- Lower body of a robotic mower's floating shell; it takes the knocks. x forward from the drive axle, y left, z up; lawn at z 8.
- Four posts carry it, at (271, ±110) and (-101, ±104). Its legs end there at z 173, 8.2 across for a 6 mm socket, each with a 3.9 screw from below.
- It floats 5 mm every way in plan, and can rise 1.5. After that, nose and tail must meet the chassis: a rim at z 146 to 149 reaching x 356 and y ±105, and a handle at x -141.
- Wheels: 200 across, 48 wide, at y ±152, z 108.
- The dock's tongue enters the nose within y ±26, z 98 to 112, up to 12 mm off sideways. The dock's face is at x 413.
- A cover 2.5 thick lies on its upper part (eight 2.9 screws, eight tabs), and a flap on its tail (four).
- Impact: 8.2 kg at 0.3 m/s. Sun, frost; 20,000 a year.

A bump carries 0.5 x 8.2 x 0.3² = 0.37 J, over and over, also in frost. Impact-modified PP bends and recovers where a stiffer plastic would crack, so the skirt is one PP moulding with 3 mm walls. The grade needs a UV stabiliser, or the sun makes it brittle.

Under the separate cover it runs on as a second skin of 2.5 mm. That stiffens the body and gives the front legs, the cover's screw wells and the tab windows something to stand on. The rear legs and the flap's wells stand on the 3 mm wall.

Each leg is 8.2 across, with ribs that start 6.5 mm above its end to leave room for the socket. Inside the nose four ribs, 2.8 thick at the root and about 2 at the height of the chassis rim, stand 5 mm off that rim. In a straight frontal blow the middle two meet it when the float is used up, and an outer one does when a corner of the nose is struck, so these blows bypass the legs.

The wheel arches stay about 9.5 mm off the tyres. They come nearest behind and above the axle, where 5 mm of level float takes about 3, which leaves about 6. Ahead of the wheels the lower edge is 44 mm above the lawn.

A slot of 80 x 30 in the nose admits the tongue with its sideways error. Side cores form it and the hollows ahead of the wheels.

CAD program (CadQuery, mm):

```python
"""Skirt. The grey body of the shell: fenders, bumper and tail. It runs on under the white top as a second skin."""

import math
import cadquery as cq

UP = cq.Vector(0, 0, 1)
WALL, SKIN = 3.0, 2.5                   # load-bearing walls, covers
BOSS = 8.2
PILOT = 3.1
S_CLEAR = 3.3
RIBS = [
    ((-148, 0, 162), (-113, 0, 203), (-72, 0, 231), (-42, 0, 234), 1.8, 8, 1),
    ((-148, 50, 162), (-113, 46, 203), (-72, 42, 231), (-41, 30, 234), 1.8, 8, 1),
    ((-144, 92, 164), (-109, 82, 206), (-71, 75, 232), (-36, 54, 234), 1.8, 8, 1),
    ((-133, 117, 167), (-98, 109, 214), (-63, 101, 233), (-27, 69, 234), 1.6, 8, 1),
    ((-113, 135, 173), (-80, 127, 224), (-50, 115, 234), (-15, 77, 234), 1.4, 8, 1),
    ((-88, 153, 188), (-58, 138, 231), (-33, 122, 235), (-3, 80, 234), 1.0, 8, 0.5),
    ((-60, 170, 211), (-32, 145, 235), (-14, 125, 235), (10, 81, 233), 0.5, 8, 0.5),
    ((-25, 178, 232), (-4, 148, 237), (8, 126, 235), (26, 82, 232), 0, 8, 0.5),
    ((15, 179, 238), (28, 149, 236), (34, 128, 233), (46, 82, 231), 0, 9, 0.5),
    ((56, 179, 227), (64, 151, 231), (66, 131, 228), (72, 83, 230), 0, 10, 1),
    ((90, 178, 205), (96, 154, 217), (98, 138, 218), (100, 83, 229), 0, 12, 2),
    ((117, 177, 175), (120, 159, 194), (125, 147, 203), (124, 85, 228), 0, 14, 3),
    ((140, 175, 135), (143, 163, 157), (147, 155, 184), (146, 90, 227), 0, 17, 5),
    ((163, 174, 99), (165, 165, 118), (170, 160, 167), (168, 94, 225), 0, 20, 6),
    ((188, 173, 81), (189, 166, 95), (195, 161, 158), (192, 95, 222), 0, 22, 7),
    ((218, 173, 78), (217, 165, 89), (222, 161, 153), (218, 94, 218), 0, 24, 7),
    ((252, 170, 76), (251, 162, 88), (253, 158, 149), (244, 91, 213), 0, 25, 7),
    ((292, 159, 73), (289, 152, 85), (288, 148, 144), (272, 86, 205), 0, 26, 6),
    ((334, 135, 69), (330, 128, 81), (327, 126, 138), (295, 78, 198), 0, 26, 5),
    ((370, 101, 66), (364, 96, 78), (360, 94, 135), (307, 62, 197), 0, 25, 3),
    ((389, 68, 65), (382, 65, 77), (377, 64, 143), (313, 42, 199), 0, 20, 2),
    ((398, 36, 64), (391, 34, 76), (381, 36, 162), (316, 21, 200), 0, 9, 2),
    ((401, 0, 64), (393, 0, 76), (383, 0, 164), (317, 0, 201), 0, 8, 2)]
STEPS = 3                                # points from one rib to the next
DIP = [(154, 1.5), (163, 8), (182, 24), (193, 30), (227, 29), (266, 29), (284, 18), (303, 2.5), (310, 1.5)]  # x, and how far the top reaches down round its three openings
HEM_Z = 52
ARCH = [(-170, 97), (-141, 98), (-132, 106), (-126, 126), (-119, 147), (-109, 162), (-90, 176), (-68, 194), (-44, 214), (-21, 225), (5, 230), (30, 227), (60, 213), (86, 188), (103, 154)]
ARCH_FRONT, ARCH_HEM_X = [(103, 154), (113, 113), (112, 78), (103.5, 51)], 104
NOSE_SLOT_W, NOSE_SLOT_H, NOSE_SLOT_Z = 80, 30, 101
TOP_SCREWS = [(3, 0.45), (9, 0.45), (14, 0.6), (19.33, 0.6)]   # rib, and share of the way up to the top's inner edge
FLAP_X = (-139, -68)
FLAP_SCREW_Y = 30
TOP_TABS = [(12, 0.6), (16, 0.5), (18.67, 0.5), (20.33, 0.5)]
TAB_WINDOW = (14, 7)
SHELL_FLOAT = 5
BUFFERS, BUFFER_Z = (18.33, 21.67), 138                        # ribs at which the skirt meets the chassis
POSTS = [(271, 110), (-101, 104)]
POST_TOP_Z = 173
LEG_RIB_R = 10.5
LEG_SOCKET = 6
TUB = [(-106, 74, 14), (-78, 74, 16), (-50, 101, 20), (200, 101, 30), (236, 78, 30), (300, 78, 30), (352, 30, 14)]
RIM_Z = 146
FLANGE_W = 4.2


def tan(degrees):
    return math.tan(math.radians(degrees))


def polar(r, degrees):
    return r * math.cos(math.radians(degrees)), r * math.sin(math.radians(degrees))


def pairs(bodies):
    """The bodies and their mirror images across the centre line."""
    solids = [s for body in bodies for s in body.solids().vals()]
    return cq.Workplane().newObject(solids + [s.mirror("XZ") for s in solids])


def plan(half, grow=0.0):
    """A symmetric outline from the corners (x, y, radius) of its left half, tail first, its edges moved outward by grow."""
    corners = half + [(x, -y, r) for x, y, r in reversed(half)]
    points = [cq.Vector(x, y, 0) for x, y, _ in corners]
    turns = []
    for k, (_, _, r) in enumerate(corners):
        a, b = (points[k] - points[k - 1]).normalized(), (points[(k + 1) % len(points)] - points[k]).normalized()
        at = points[k] + UP.cross(a + b) * (grow / (1 + a.dot(b)))
        r -= math.copysign(grow, a.cross(b).z)
        half_turn = math.acos(a.dot(b)) / 2
        turns.append((at - a * (r * math.tan(half_turn)), at + (b - a).normalized() * (r * (1 / math.cos(half_turn) - 1)), at + b * (r * math.tan(half_turn))))
    profile = cq.Workplane().moveTo(turns[-1][2].x, turns[-1][2].y)
    for start, middle, end in turns:
        profile = profile.lineTo(start.x, start.y).threePointArc((middle.x, middle.y), (end.x, end.y))
    return profile.close()


def drafted(profile, z0, z1, draft=1.0):
    """The profile at height z0, drawn to z1 and narrowing on the way."""
    body = profile.extrude(abs(z1 - z0), taper=draft)
    return (body if z1 > z0 else body.mirror("XY")).translate((0, 0, z0))


def cone(at, d, z0, z1, draft=0.7):
    """A boss or hole that has the diameter d at its tip z1 and widens toward its root z0."""
    height = abs(z1 - z0)
    return cq.Workplane(obj=cq.Solid.makeCone(d / 2 + height * tan(draft), d / 2, height, cq.Vector(at[0], at[1], z0), cq.Vector(0, 0, math.copysign(1, z1 - z0))))


def pilot(at, d, mouth, end):
    """The cored hole of a thread-forming screw, d across where the thread grips."""
    return cone(at, d - 2 * (abs(end - mouth) - 2 * d) * tan(0.6), mouth, end, 0.6)


def rib(a, b, t, z0, z1, draft=0.7):
    """A rib from a to b, t thick at its root z0."""
    length = math.dist(a, b)
    return (drafted(cq.Workplane().center(length / 2, 0).rect(length, t), z0, z1, draft)
            .rotate((0, 0, 0), (0, 0, 1), math.degrees(math.atan2(b[1] - a[1], b[0] - a[0])))
            .translate((a[0], a[1], 0)))


def line(points):
    """A spline from the tail to the nose that crosses the centre plane square."""
    ends = [cq.Vector(0, (points[1] - points[0]).Length, 0), cq.Vector(0, -(points[-1] - points[-2]).Length, 0)]
    return cq.Edge.makeSpline(points, tangents=ends, parameters=list(range(len(points))), scale=False)


def ring(points):
    """A character line of the shell, with STEPS points from one rib to the next."""
    curve = line([cq.Vector(*p) for p in points])
    return [curve.positionAt(k / STEPS, mode="parameter") for k in range((len(points) - 1) * STEPS + 1)]


def along_ring(values):
    return [a + (b - a) * (3 - 2 * k / STEPS) * (k / STEPS) ** 2 for a, b in zip(values, values[1:]) for k in range(STEPS)] + values[-1:]


def ways(points):
    return [cq.Vector(0, 1, 0), *((b - a).normalized() for a, b in zip(points, points[2:])), cq.Vector(0, -1, 0)]


def normals(low, high, at):
    """Outward normals along the ring at, of the band that runs from low to high."""
    return [(b - a).cross(t).normalized() for a, b, t in zip(low, high, ways(at))]


def moved(points, directions, by):
    by = by if isinstance(by, list) else [by] * len(points)
    return [p + d * s for p, d, s in zip(points, directions, by)]


def between(low, high, share):
    return [a + (b - a) * share for a, b in zip(low, high)]


def inset(points, by, rise=0.0):
    """A ring moved inward in plan, and up."""
    return moved(moved(points, [t.cross(UP).normalized() for t in ways(points)], by), [UP] * len(points), rise)


def mitred(low, at, high, by):
    """The crease at, moved into the wall."""
    return [p - (m + n) * (by / (1 + m.dot(n))) for p, m, n in zip(at, normals(low, at, at), normals(at, high, at))]


def closed(*bands):
    """The solid inside bands of rings that follow each other round a wall's section."""
    faces = []
    for band in bands:
        lines = [line(r) for r in band]
        if len(lines) == 2:
            faces.append(cq.Face.makeRuledSurface(*lines))
        else:
            faces.append(cq.Solid.makeLoft([cq.Wire.assembleEdges([e]) for e in lines]).Faces()[0])
    return cq.Solid.makeSolid(cq.Shell.makeShell(faces + [f.mirror("XZ") for f in faces]))


def shell_lines():
    """Lower crease, upper crease, seam between skirt and top, foot of the top, its inner edge."""
    lower, upper, foot, edge = (ring([row[k] for row in RIBS]) for k in range(4))

    def dip(x):
        return next((a[1] + (b[1] - a[1]) * (x - a[0]) / (b[0] - a[0]) for a, b in zip(DIP, DIP[1:]) if a[0] <= x < b[0]), DIP[0][1])
    return lower, upper, [p + (u - p).normalized() * dip(p.x) for p, u in zip(foot, upper)], foot, edge


def top_ring(share, depth=0.0):
    """A ring on the white top, from its foot (0) over the shoulder to its inner edge (1), depth under its face."""
    if depth:
        return moved(top_ring(share), normals(top_ring(share - 0.02), top_ring(share + 0.02), top_ring(share)), -depth)
    _, upper, _, foot, edge = shell_lines()
    points, s = [], share
    for u, a, d, shoulder, crown in zip(upper, foot, edge, *(along_ring([row[k] for row in RIBS]) for k in (5, 6))):
        b = a + ((a - u).normalized() * 4 + (d - a).normalized()).normalized() * shoulder
        c = b + (d - b) * 0.4 + UP * crown
        points.append(a * (1 - s) ** 3 + b * (3 * s * (1 - s) ** 2) + c * (3 * s * s * (1 - s)) + d * s ** 3)
    return points


def top_band(depth, end):
    return [top_ring(end * k / 6, depth) for k in range(7)]


def seam_ring(depth, up=0.0):
    """The seam, moved into the wall and up along it."""
    _, upper, seam, foot, _ = shell_lines()
    climb = [(b - a).normalized() for a, b in zip(upper, foot)]
    return moved(moved(seam, normals(upper, foot, foot), -depth), climb, up)


def skirt_bands(depth=0.0):
    """The skirt's face, or its inside: hem, band between the creases, band up to the seam."""
    lower, upper, _, foot, _ = shell_lines()
    crown = along_ring([row[4] for row in RIBS])
    hem = inset(lower, [(HEM_Z - p.z) * tan(1.2) for p in lower], [HEM_Z - p.z for p in lower])
    last = seam_ring(depth, -2.5 * bool(depth))
    first = moved(between(lower, upper, 0.5), normals(lower, upper, between(lower, upper, 0.5)), crown)
    second = moved(between(upper, seam_ring(0), 0.5), normals(upper, foot, between(upper, foot, 0.5)), crown)
    if not depth:
        return [hem, between(hem, lower, 0.5), lower], [lower, first, upper], [upper, second, last]
    low, high = mitred(hem, lower, first, depth), mitred(first, upper, second, depth)
    hem = inset(hem, depth)
    return ([hem, between(hem, low, 0.5), low], [low, moved(between(low, high, 0.5), normals(lower, upper, between(lower, upper, 0.5)), crown), high],
            [high, moved(between(high, last, 0.5), normals(upper, foot, between(upper, foot, 0.5)), crown), last])


def tangent_plane(at, normal):
    return cq.Plane(at, UP.cross(normal), normal)


def surface_at(rings, x, y):
    """The tangent plane of a band of rings above (x, y)."""
    j, k = min(((j, k) for j in range(1, len(rings) - 1) for k in range(1, len(rings[0]) - 1)), key=lambda i: math.hypot(rings[i[0]][i[1]].x - x, rings[i[0]][i[1]].y - y))
    n, p = normals(rings[j - 1], rings[j + 1], rings[j])[k], rings[j][k]
    return tangent_plane(cq.Vector(x, y, p.z - (n.x * (x - p.x) + n.y * (y - p.y)) / n.z), n)


def under(body, plane, depth):
    """What lies more than depth under a tangent plane."""
    return body.cut(cq.Workplane(plane).workplane(offset=-depth).rect(200, 200).extrude(100))


def rear_slope():
    """The skirt's face from the lower crease to the seam, in fine steps."""
    _, first, second = skirt_bands()
    return [[a * ((1 - s) * (1 - 2 * s)) + b * (4 * s * (1 - s)) + c * (s * (2 * s - 1)) for a, b, c in zip(*band)] for band in (first, second) for s in [k / 10 for k in range(10)]]


def shell_screws():
    """Where top and flap are screwed to the skirt: tangent plane, depth of the skirt's face under it, height of the seat."""
    spots = [(tangent_plane(top_ring(s)[k], top_ring(s)[k] - top_ring(s, 1.0)[k]), SKIN + 0.3) for k, s in ((round(r * STEPS), s) for r, s in TOP_SCREWS)]
    spots += [(surface_at(rear_slope(), x, FLAP_SCREW_Y), 0.0) for x in (FLAP_X[0] + 14, FLAP_X[1] - 26)]
    return [(p, depth, round(p.origin.z - (depth + SKIN) / p.zDir.z - 6.5 * math.tan(math.acos(p.zDir.z)) - 5)) for p, depth in spots]


def arch_front():
    """The hollow in front of the left wheel that a side core forms."""
    return (cq.Workplane("XZ", origin=(0, 300, 0))
            .spline(ARCH_FRONT).lineTo(90, ARCH_FRONT[-1][1]).lineTo(90, ARCH_FRONT[0][1]).close()
            .extrude(300 - 168))


def nose_slot():
    return (cq.Workplane("YZ", origin=(378, 0, NOSE_SLOT_Z))
            .placeSketch(cq.Sketch().rect(NOSE_SLOT_W, NOSE_SLOT_H).vertices().fillet(12))
            .extrude(150))


def buffer(rib_number):
    """A rib inside the skirt's nose that meets the flange of the chassis at the end of the float, so that a blow on the nose bypasses the posts"""
    k = round(rib_number * STEPS)
    wall = [(a[k] + b[k]) * 0.5 for a, b in zip(skirt_bands()[2], skirt_bands(WALL)[2])]
    skin = [top_ring(s / 10, 1.5 * SKIN + 0.3)[k] for s in range(1, 9)]
    a, b = (cq.Vector(p.x, p.y, 0) for p in (skin[-1], wall[-1]))
    way = (b - a).normalized()
    side = [((p - a).dot(way), p.z) for p in wall[1:] + skin]
    blade = (cq.Workplane("XZ", origin=(0, 3, 0))
             .polyline([*side, (-10, side[-1][1] - 10), (-10, side[0][1])]).close()
             .extrude(6)
             .intersect(rib((-15, 0), (120, 0), 2.8, skin[-1].z + 1, BUFFER_Z, 0.6))
             .rotate((0, 0, 0), (0, 0, 1), math.degrees(math.atan2(way.y, way.x)))
             .translate((a.x, a.y, 0)))
    low = BUFFER_Z - 1
    return blade.cut(drafted(plan(TUB, FLANGE_W + SHELL_FLOAT + (RIM_Z + WALL - low) * tan(0.7)), low, 220, 0.7))


def tab_window(rib_number, share):
    """Where one of the top's tabs passes the skirt's second skin. Its long side runs along the shell."""
    face, k = top_ring(share), round(rib_number * STEPS)
    at, before, after = face[k], face[k - 1], face[k + 1]
    profile = cq.Workplane().placeSketch(cq.Sketch().rect(TAB_WINDOW[0] + 2 * 0.6, TAB_WINDOW[1] + 2 * 0.6).vertices().fillet(1 + 0.6))
    return (drafted(profile, at.z + 8, at.z - 18, 2)
            .rotate((0, 0, 0), (0, 0, 1), math.degrees(math.atan2(after.y - before.y, after.x - before.x)))
            .translate((at.x, at.y, 0)))


cored = True

outside, inside = skirt_bands(), skirt_bands(WALL)
deep = 2 * SKIN + 0.3
face, back = top_band(SKIN + 0.3, 0.8), top_band(deep, 0.82)
step, under_step = seam_ring(SKIN + 0.3, 0.8), seam_ring(deep, -0.6)
arch = (cq.Workplane("XZ", origin=(0, 200, 0))
        .spline(ARCH).lineTo(ARCH_HEM_X + 1.5, 0).lineTo(ARCH[0][0], 0).close()
        .extrude(400)
        .cut(cq.Workplane().box(300, 280, 300, centered=(False, True, False)).translate((-60, 0, -10))))
skirt = cq.Workplane(obj=closed(
    *outside, [outside[-1][-1], step], [step, face[0]], face, [face[-1], back[-1]], back, [back[0], under_step],
    [under_step, inside[-1][-1]], *inside, [inside[0][0], outside[0][0]])).clean()
skirt = skirt.cut(arch)

# Wells for the bosses of top and flap
screws = [((p.origin.x, p.origin.y), p, depth, seat) for p, depth, seat in shell_screws()]
skirt = skirt.union(pairs([under(cone(at, 12.6, p.origin.z + 15, seat - SKIN, 1), p, depth + SKIN / 2) for at, p, depth, seat in screws]))
skirt = skirt.cut(pairs([
    cone(at, 8, p.origin.z + 8, seat, 1).union(cq.Workplane(origin=(*at, seat - 4)).circle(S_CLEAR / 2).extrude(5))
    for at, p, _, seat in screws]))

# Ribbed legs that stand on the four posts
legs = [(POSTS[0], surface_at([top_ring(k / 20, SKIN + 0.3) for k in range(6, 18)], *POSTS[0])), (POSTS[1], surface_at(rear_slope(), *POSTS[1]))]
skirt = skirt.union(pairs([under(cone(at, BOSS, p.origin.z + 15, POST_TOP_Z), p, SKIN / 2) for at, p in legs]))
skirt = skirt.union(pairs([
    under(rib(polar(3, 90 * k), polar(LEG_RIB_R, 90 * k), 2.4, p.origin.z + 12, POST_TOP_Z + LEG_SOCKET + 0.5, 0.7).translate((*at, 0)), p, 2)
    for (at, p), ribs in zip(legs, (3, 4)) for k in range(ribs)]))
skirt = skirt.cut(pairs([under(pilot(at, PILOT, POST_TOP_Z - 1, p.origin.z + 15), p, SKIN) for at, p in legs]))

skirt = skirt.union(pairs([buffer(r) for r in BUFFERS]))
skirt = skirt.cut(pairs([tab_window(r, s) for r, s in TOP_TABS]))
if cored:
    skirt = skirt.cut(nose_slot()).cut(pairs([arch_front()]))

result = skirt
```
